This piece closes the bottom of a robot's chest shell and ties it down at the waist. 200 a year.

Datum is the mast's axis, with the waist's top surface as zero height.

- The chest is the front half of an ABS torso. Its inside at the waist is half an oval, 113 mm to each side and 94 mm to the front. A screw also ties its top to the robot's frame, 375 mm above the waist. The back half has the same inside; it comes off for service and must stay free.
- The mast, 30 mm square, already stands when the chest arrives from the front. Five cables come up through the waist 36 mm behind the axis, in a bundle 13 mm wide.
- Under the waist's surface are four M6 threads on 152 × 72 mm.

A guest may push the chest with about 70 N. Fitters reach the screws from above while the torso's back is off.

The chest cannot be threaded over the standing mast, so the flange needs a slot that is open to the rear. It is 32 mm wide and ends 16 mm ahead of the axis. That clears the mast by 1 mm and leaves the cables free behind it.

I cut the flange from 8 mm ABS sheet. It is the shell's own material, so one adhesive suits both faces. The thick edge gives the bond a height of 8 mm along some 325 mm of chest wall, about 2,600 mm²; a 70 N push is 0.03 MPa there. The screw at the chest's top takes up the push's lever, so the waist bears no more than the push itself.

The outline is a full oval, 0.15 mm smaller than the shell's inside all round. In front that is the glue line; behind, it supports the removable half without holding it. Four 6.6 mm holes match the threads below. Being flat, it needs no tool.

The model, in OpenSCAD:

```openscad
// Waist flange. Bonded into the torso's front half; its slot takes the mast and the loom.

$fn = 96;

TORSO_WALL = 3;
BOND = 0.15;
TORSO_WAIST = [116, 97];  // half width and depth of the torso's lowest row
CLEAR_M6 = 6.6;  // clearance holes
TUBE = 30;
WAIST_SCREWS = [152, 72];
WAIST_FLANGE = 8;

half = TORSO_WAIST[0] - TORSO_WALL - BOND;
depth = TORSO_WAIST[1] - TORSO_WALL - BOND;


function grid(width, depth) =
    [for (y = [-1, 1], x = [1, -1]) [x * width / 2, y * depth / 2]];


module holes(spots, diameter) {
    for (spot = spots)
        translate(spot)
            circle(d = diameter);
}


module ellipse(a, b) {
    scale([1, b / a])
        circle(r = a, $fn = 360);
}


module rounded_rectangle(width, height, r) {
    offset(r = r)
        square([width - 2 * r, height - 2 * r], center = true);
}


module flange() {
    linear_extrude(height = WAIST_FLANGE)
        difference() {
            ellipse(half, depth);
            translate([0, depth - TUBE / 2 - 1])
                rounded_rectangle(TUBE + 2, 2 * depth, 3);
            holes(grid(WAIST_SCREWS[0], WAIST_SCREWS[1]), CLEAR_M6);
        }
}

flange();
```
